- Gives a plastic stem guide a firm, threaded seat on a thin steel cup that is too thin to tap.
- It lies in a round dish in the cup. Datum: the dish's floor, flat to 40 mm across, with a 2 mm corner radius and a wall that reaches about 44 mm across.
- The guide rests on the part, 4 mm above the datum. Its sleeve, 27.6 mm across, passes through the centre.
- Three M3 screws on a 36 mm circle reach down to 1 mm above the datum.
- Three pegs, 3.3 mm across and 2.5 long, enter on the same circle, 30 degrees on from each screw. They need 0.2 mm all round, so that the guide can be turned to its setting and then fixed.
- Torque: 10 Nm from guide to cup.
- Joined to the cup at 820 °C with molten filler, which must not foul the threads.
- 20,000 a year.

Matching the steel of the cup avoids stress when the joint cools, so the ring is 304L. It is turned and parted from tube, which wastes little metal in the middle, then drilled and tapped in a jig.

The ring is 42 mm outside, 30 inside and 4 thick. The bore clears the guide's sleeve by 1.2 mm a side, and the 36 mm hole circle runs down the middle of the ring's width. A 0.8 mm chamfer on the lower outer edge clears the dish's corner to within 0.01 mm, which the filler makes up, so the ring lies flat on its floor.

The M3 threads go right through, and the screws engage 3 mm. Each hole is countersunk to 4.4 mm on the brazed face, which keeps the thread's first turn away from the filler.

The peg holes are 3.7 mm. That gives the 0.2 mm needed for setting, and leaves space for epoxy to lock the pegs against the 10 Nm.

The part in build123d (millimetres):

```python
"""Guide ring."""

from build123d import *

SCREWS = 3
SCREW_CIRCLE = 36
SCREW_START = 90
SCREW_D = 3
PEG_HOLE = 3.7
PEG_TURN = 30
RING_D, RING_BORE, RING_T, RING_CHAMFER = 42, 30, 4, 0.8
THREAD_RELIEF_D = 4.4  # keeps the ring's threads clear of the filler
UP = (Align.CENTER, Align.CENTER, Align.MIN)


def screw_places():
    return PolarLocations(SCREW_CIRCLE / 2, SCREWS, SCREW_START)


def peg_places():
    return PolarLocations(SCREW_CIRCLE / 2, SCREWS, SCREW_START + PEG_TURN)


with BuildPart() as ring:
    Cylinder(RING_D / 2, RING_T, align=UP)
    chamfer(ring.edges().sort_by(Axis.Z)[0], RING_CHAMFER)
    Hole(RING_BORE / 2)
    with screw_places(), Locations(Rotation(180, 0, 0)):
        CounterSinkHole(SCREW_D / 2, THREAD_RELIEF_D / 2, RING_T, 90)
    with peg_places():
        Hole(PEG_HOLE / 2)

result = ring.part
```
